- Job: hold a clear window in the front of a hand-held instrument and hide everything behind it except the display's picture.
- Datum: centre of the window recess, y upward.
- Recess: 27 x 38 mm, corner radius 2.1 mm, 0.9 mm deep.
- Window: 26.6 x 37.6 mm, 0.8 mm thick; it must finish flush.
- Opening in the recess floor: 23.8 mm wide, from y = -2.8 to 17.4.
- Display behind it: 23 x 16 mm, centred at y = 9. At least 1 mm of its border must be hidden all round.
- Two screw holes in the floor, at x = ±11 and y = -5, must not show.
- Dry use at -10 to 40 °C, 1,200 a year.

The recess leaves 0.1 mm under the window, so one layer of black adhesive PET film does both jobs: it bonds and it masks. Die cutting gives the whole frame in one stroke.

The outline follows the window at 26.6 x 37.6 mm, which leaves 0.2 mm to the recess wall all round. The tape sticks to ledges 1.4 mm wide beside and above the floor opening, and to a broad area below it.

The picture opening is 20 x 13.5 mm, centred 9 mm above the middle. It covers the display's border by 1.5 mm at the sides and 1.25 mm at top and bottom. Everything lower stays solid, which hides the free part of the floor opening below the display, and both screw holes. Corners of 0.5 mm in the opening leave no sharp notch where the film could tear.

The part in FreeCAD (millimetres):

```python
"""Window tape. Black adhesive frame: it holds the window and masks all but the display's face.

The centre of the window recess is at x = 6, y = 48.5 here; y runs upward, and z = 0 is the recess floor.
"""

import FreeCAD as App
import Part
from FreeCAD import Vector

WIDTH = 30
DEPTH = 18
LEFT = -DEPTH / 2
MIDDLE = LEFT + WIDTH / 2
WINDOW_W = 27
WINDOW_H = 38
WINDOW_Z = 48.5
WINDOW_R = 2.1
TAPE_T = 0.1
WINDOW_GAP = 0.2
VIEW_W, VIEW_H, VIEW_R, DISPLAY_Z = 20, 13.5, 0.5, 57.5


def panel(x, z, width, height, radius):
    box = Part.makeBox(width, height, TAPE_T, Vector(x - width / 2, z - height / 2, 0))
    corners = [e for e in box.Edges if e.BoundBox.ZLength > TAPE_T / 2]
    return box.makeFillet(radius, corners)


def window_outline(gap=0):
    return panel(MIDDLE, WINDOW_Z, WINDOW_W - 2 * gap, WINDOW_H - 2 * gap, WINDOW_R - gap)


tape = window_outline(WINDOW_GAP)
tape = tape.cut(panel(MIDDLE, DISPLAY_Z, VIEW_W, VIEW_H, VIEW_R))

result = tape
Part.show(result)
```
